Four of these hold the lid of a film magazine, and are undone and done up by feel in a darkroom. Eight a year.
- Lid: 1.8 mm thick, with 4.5 mm holes.
- Under the lid: felt, 0.8 thick when squeezed.
- Below the felt: M4 threads in aluminium. Two are blind, with 8 mm of thread; two go through lugs 7 mm deep, and nothing may stick out underneath.
- The head must bear flat on the lid.
- Room: a camera's eyepiece ends 9.8 mm from the axis of the front screw.

Fingers in the dark want a large head, and the eyepiece allows a radius of 9.8. I make the head 16.5 across and 4 high, which leaves about 1.5 mm beside the eyepiece. Its rim gets a knurl, which the model leaves out. It sits on a neck 11 across and 1.5 high, so fingertips get under the rim and the neck gives a flat, steady face on the lid.

The shank is 8 long. Lid and felt take 2.6, so 5.4 reaches into the thread: more than one diameter, which suits aluminium, and still inside the 7 mm lug.

Under the head the shank is cut back to 3 mm before the thread starts. The thread therefore needs no run-out against the face, and the head comes down flat.

Steel C45 keeps a thread that is worked at every reload. Everything is turned, threaded and knurled from one bar, and the head's top is faced afterwards.

The part in CadQuery (millimetres):

```python
"""Thumb screw."""

import cadquery as cq

THUMB_D, THUMB_H, THUMB_NECK_D, THUMB_NECK_H, THUMB_L = 16.5, 4, 11, 1.5, 8
CHAMFER = 0.5


def half_section(corners):
    """The section of a turned piece, from (diameter, height) corners."""
    return cq.Workplane("XZ").polyline([(d / 2, z) for d, z in corners]).close()


top = THUMB_NECK_H + THUMB_H
screw = half_section([
    (0, -THUMB_L),
    (4 - 2 * CHAMFER, -THUMB_L), (4, -THUMB_L + CHAMFER),
    (4, -1.9), (3, -1.4), (3, 0),
    (THUMB_NECK_D, 0), (THUMB_NECK_D, THUMB_NECK_H),
    (THUMB_D - 2 * CHAMFER, THUMB_NECK_H), (THUMB_D, THUMB_NECK_H + CHAMFER),
    (THUMB_D, top - CHAMFER), (THUMB_D - 2 * CHAMFER, top),
    (0, top),
]).revolve(360, (0, 0, 0), (0, 1, 0))

result = screw
```
